- Carries one battery pack at the end of a drone's body, with its fuse and main socket.
- Datum: craft centre; z from the bottom plate's upper face; the pack leaves toward −y.
- Pack: 140 × 103 × 73 mm, 1.7 kg, held by a 25 mm strap and changed without tools.
- Bottom plate: 3.4 mm holes at (±66.5, −150) and (±66.5, −200). Its window, 116 mm across and 48 mm along y round (0, −173), has room for the heads of the fuse's screws.
- Room: between body walls at x = ±74; the top plate ends at y = −107; a deck lies at z = 107.
- Fuse: 20 × 60 × 16 mm, with M3 threads in its underside 28 mm apart. It belongs close to the pack's socket.
- Socket: 26 × 14 mm body facing up at the outer end, two screw ears 36 mm apart.
- Load: 3 g landings, 50 N.
- Outdoors. 80 a year, two per craft.

Fuse and leads need a place, and beside the pack there is none: 140 mm of pack leaves 4 mm a side. I put them underneath. The floor stands 21 mm up and leaves 19.4 mm clear, enough for the 16 mm fuse on a 2.5 mm shelf.

The shape is a box with a double bottom, shelf, bosses and lead openings, so it is printed in PA12 with 1.6 mm walls. The pack has 0.5 mm of play each side and rests against a back wall of its full height. The outer end is no higher than the floor, so the pack slides straight out once its plug is pulled and the strap is open. The strap runs under the floor and round the back wall.

Four 9 mm posts carry the floor to the plate and take tapping screws from below. Two ribs stiffen the floor between its windows.

The part in CadQuery (millimetres):

```python
"""Battery tray. The pack lies on a raised floor against the back wall; its leads and its fuse lie under it. z from the bottom plate."""

import cadquery as cq

CLEARANCE = {3: 3.4, 4: 4.5}
PILOT_D = 2.4  # for tapping screws ST2.9 in PA12
BOSS_D = 8
ARM_Z = 522
ROOT_H = 44
TOP_T = 1.5
FLOOR_Z, CEILING_Z = ARM_Z - ROOT_H / 2, ARM_Z + ROOT_H / 2
TOP_Z = CEILING_Z + TOP_T
WALL_END = (76, 180)
PACK_W, PACK_H, PACK_Y0, PACK_Y1, PACK_Z = 140, 73, -112, -215, 521
TRAY_T, TRAY_PLAY, TRAY_SCREWS = 1.6, 0.5, [(x, y) for x in (-66.5, 66.5) for y in (-150, -200)]
STRAP_W = 25
STRAP_X = 8
PLUG_X = -35
PLUG_SCREW_X = 18
PLUG_SCREW_Z = 511
FUSE_AT = (-25, -168)
FUSE_SCREW_Y = 14
FUSE_SHELF_T = 2.5
TRAY_RIB_X = (-12, 30)
FAR = 1000


def block(x0, x1, y0, y1, z0, z1):
    return cq.Workplane("XY", origin=((x0 + x1) / 2, (y0 + y1) / 2, (z0 + z1) / 2)).box(
        abs(x1 - x0), abs(y1 - y0), abs(z1 - z0)
    )


def across(y):
    """The plane at y, with x and z as its own x and y; it faces -y."""
    return cq.Workplane("XZ", origin=(0, y, 0))


FUSE_SCREWS = [(FUSE_AT[0], FUSE_AT[1] + side * FUSE_SCREW_Y) for side in (-1, 1)]

x, floor, top = PACK_W / 2 + TRAY_PLAY, PACK_Z - FLOOR_Z, PACK_Z + PACK_H - FLOOR_Z
back, front, cheek = PACK_Y0 + TRAY_T, PACK_Y1 + TRAY_T, TOP_Z - FLOOR_Z
side = [(back, 0), (PACK_Y1, 0), (PACK_Y1, floor), (-WALL_END[1] - 4, floor), (-WALL_END[1], cheek), (PACK_Y0 - 25, cheek), (PACK_Y0, top), (back, top)]
plugs = [(PLUG_X + dx, PLUG_SCREW_Z - FLOOR_Z) for dx in (-PLUG_SCREW_X, PLUG_SCREW_X)]

tray = (
    cq.Workplane("YZ")
    .polyline(side)
    .close()
    .extrude(x + TRAY_T, both=True)
    .cut(block(-x, x, PACK_Y0, -FAR, floor, FAR))
    .cut(block(-x, x, PACK_Y0, front, 0, floor - TRAY_T))
)
for rib in TRAY_RIB_X:
    tray = tray.union(block(rib - TRAY_T / 2, rib + TRAY_T / 2, PACK_Y0, front, 10, floor))

for middle, width in ((-34, 40), (47, 28)):
    tray = tray.cut(
        cq.Workplane("XY", origin=(middle, (PACK_Y0 + PACK_Y1) / 2, floor))
        .rect(width, 76)
        .extrude(-TRAY_T)
        .edges("|Z")
        .fillet(3)
    )

for centre, width, height, radius in (
    ((-38, floor + 38), 34, 56, 6),
    ((46, floor + 38), 34, 56, 6),
    ((PLUG_X, floor / 2 - 1), 36, 15, 3),
):
    tray = tray.cut(
        across(back).center(*centre).rect(width, height).extrude(TRAY_T).edges("|Y").fillet(radius)
    )

shelf = [y + way * BOSS_D / 2 for (_, y), way in zip(FUSE_SCREWS, (-1, 1))]
tray = (
    tray.union(block(FUSE_AT[0] - BOSS_D, TRAY_RIB_X[0], *shelf, 0, FUSE_SHELF_T))
    .union(block(TRAY_RIB_X[0] - TRAY_T / 2, TRAY_RIB_X[0] + TRAY_T / 2, *shelf, 0, floor))
    .cut(cq.Workplane("XY").pushPoints(FUSE_SCREWS).circle(CLEARANCE[3] / 2).extrude(FUSE_SHELF_T))
    .union(cq.Workplane("XY").pushPoints(TRAY_SCREWS).circle((BOSS_D + 1) / 2).extrude(floor - TRAY_T))
    .cut(cq.Workplane("XY").pushPoints(TRAY_SCREWS).circle(PILOT_D / 2).extrude(10))
    .union(across(PACK_Y1).pushPoints(plugs).circle(BOSS_D / 2).extrude(-9))
    .cut(across(PACK_Y1).pushPoints(plugs).circle(PILOT_D / 2).extrude(-9))
    .cut(block(PLUG_X - 10, PLUG_X + 10, PACK_Y1, front, 5, 17))
    .cut(block(STRAP_X - STRAP_W / 2 - 1, STRAP_X + STRAP_W / 2 + 1, -FAR, 0, floor - TRAY_T - 3, floor - TRAY_T))
)

result = tray
```
